A drone's folding linkage has flat aluminium links, 4 mm thick, that pivot on steel posts. This bearing sits at each end of a link, and 2,400 are used a year. Taking the link's underside as z = 0, the link has an 8.1 mm hole on the pivot axis and three 3.2 mm holes around it at 8.5 mm radius. The post is 4.96 mm in diameter; its shoulder lies at z = -4 mm and its retaining clip 8.1 mm above that. The link pushes and pulls with up to 160 N, but turns only when the arms are folded by hand. There is rain and no regular greasing.

At 2,400 a year a mould pays, and acetal runs on steel without grease. The bore is reamed after moulding, because moulded size alone won't hold a close running fit.

The eye is a triangular flange with rounded corners, 4 mm thick, under the link, with an 8 mm hub that rises through it. Together they fill 8 mm between shoulder and clip and leave 0.1 mm of play. The bore is 5.03 mm over that whole length, so 160 N gives only 160 / (5 × 8) = 4 MPa.

Each corner has a 4.5 mm radius round a 4 mm hole for a brass M3 insert. That leaves 2.5 mm of plastic round the metal, and screws from above then clamp the link to the flange. The flange's sides have 1° of draft.

CAD program (build123d, mm):

```python
"""Link eye."""

import math
from build123d import *

def sin(angle):
    return math.sin(math.radians(angle))


def cos(angle):
    return math.cos(math.radians(angle))


def polar(radius, angle):
    return (radius * cos(angle), radius * sin(angle))


def bearing_to(start, end):
    return math.degrees(math.atan2(end[1] - start[1], end[0] - start[0]))


INSERT_D = 4
DRAFT = 1
LINK_T = 4
POST_D = 5
EYE_T, EYE_HUB_D, EYE_LOBE_R, EYE_SCREWS = 4, 8, 4.5, [polar(8.5, a) for a in (0, 120, 240)]
UP, DOWN = (Align.CENTER, Align.CENTER, Align.MIN), (Align.CENTER, Align.CENTER, Align.MAX)


def level(z):
    return Plane.XY.offset(z)


def under(z):
    """A face that looks down; y runs the other way on it."""
    return Plane((0, 0, z), x_dir=(1, 0, 0), z_dir=(0, 0, -1))


def belt(*wheels):
    """The outline round circles (x, y, radius), taken anticlockwise."""
    runs = []
    for a, b in zip(wheels, wheels[1:] + wheels[:1]):
        out = bearing_to(a, b) - math.degrees(math.acos((a[2] - b[2]) / math.dist(a[:2], b[:2])))
        runs.append((Vector(*a[:2]) + polar(a[2], out), Vector(*b[:2]) + polar(b[2], out)))
    with BuildSketch() as sketch:
        with BuildLine():
            for (start, end), (onward, _) in zip(runs, runs[1:] + runs[:1]):
                Line(start, end)
                TangentArc(end, onward, tangent=end - start)
        make_face()
    return sketch.sketch


def drill(plane, points, diameter, depth, lead=0):
    with Locations(plane), Locations(*points):
        Cylinder(diameter / 2, depth, align=DOWN, mode=Mode.SUBTRACT)
        if lead:
            Cone(diameter / 2, diameter / 2 + lead, lead, align=DOWN, mode=Mode.SUBTRACT)


def eye_outline():
    return belt(*[(*p, EYE_LOBE_R) for p in EYE_SCREWS])


with BuildPart() as eye:
    extrude(eye_outline(), EYE_T, dir=(0, 0, -1), taper=DRAFT)
    Cylinder(EYE_HUB_D / 2, LINK_T, align=UP)
    drill(under(-EYE_T), [(0, 0)], POST_D + 0.03, EYE_T + LINK_T, 0.3)
    drill(level(0), EYE_SCREWS, INSERT_D, EYE_T)

result = eye.part
```
